Needed: 12,000 a year of the shaft on which a gripper finger swings 20°, up to 150 times a minute, greased.

Measured along the shaft from the finger's rear thrust plane:
- The finger's hub is 9.8 mm wide and needs 0.06 mm of side play. Its bore is 4 mm in the rear cheek and 3 mm in the front cheek.
- Between the cheeks stands a fixed lug, from 3.33 to 6.53 mm, with a 3 mm bore. A spot face, 5.2 mm across and 0.2 mm deep, is on its rear side. The shaft must stay fast in it.
- In front, a disc with a 2.94 mm socket, 1.4 mm deep, is pressed on afterwards. Its face must stand at 9.86 mm.
- The shaft goes in from the rear. Behind the thrust plane 1.1 mm is free.
- Load: 121 N across the shaft at worst, shared by the two cheeks.

The bores shrink from rear to front, so a stepped shaft can pass through the rear cheek, press into the lug and come out in the front cheek. The rear journal is 3.97 mm and ends at 3.53 mm, where its shoulder meets the spot face and stops the pressing. The seat is 3.02 mm in the 3 mm bore. The front journal is 2.97 mm and runs on to 11.26 mm, so the disc's socket bottoms with its face at 9.86 mm. A head, 5 mm across and 0.8 mm thick, holds the finger at the rear.

Each cheek takes 60 N about 1.8 mm from the lug: 60 × 1.8 / 2.57 = 42 MPa in the thin end. Wear matters more than strength, so it is stainless 420, hardened and ground. At 12,000 a year the blank is headed from wire, which forms the head and the thin end without chips.

The part in FreeCAD (millimetres):

```python
"""Lever shaft. Its head bears on z = 0. Then come the rear journal, the seat in the lug, and the front journal, whose end takes the disc."""

import FreeCAD as App
import Part
from FreeCAD import Vector

running_play = 0.03
lead_in = 0.3
edge_break = 0.2
hub_w = 9.8
lug_t = 3.2
shaft_d = 3
journal_d = 4
shaft_head_d = 5
shaft_head_t = 0.8
spot_deep = 0.2
shaft_tight = 0.02
disc_socket = 1.4
hub_room = hub_w + 2 * running_play
shaft_l, journal_l = hub_room + disc_socket, (hub_room - lug_t) / 2 + spot_deep


def rims(part, d, *heights):
    """The round edges of that diameter at those heights."""
    return [e for e in part.Edges if isinstance(e.Curve, Part.Circle) and abs(2 * e.Curve.Radius - d) < 1e-3 and any(abs(e.Curve.Center.z - z) < 1e-3 for z in heights)]


shaft = Part.makeCylinder(shaft_head_d / 2, shaft_head_t, Vector(0, 0, -shaft_head_t))
for d, high in ((journal_d - running_play, journal_l), (shaft_d + shaft_tight, (hub_room + lug_t) / 2), (shaft_d - running_play, shaft_l)):
    shaft = shaft.fuse(Part.makeCylinder(d / 2, high)).removeSplitter()
shaft = shaft.makeChamfer(lead_in, rims(shaft, shaft_d - running_play, shaft_l))
shaft = shaft.makeChamfer(edge_break, rims(shaft, shaft_head_d, -shaft_head_t))

result = shaft
Part.show(result)
```
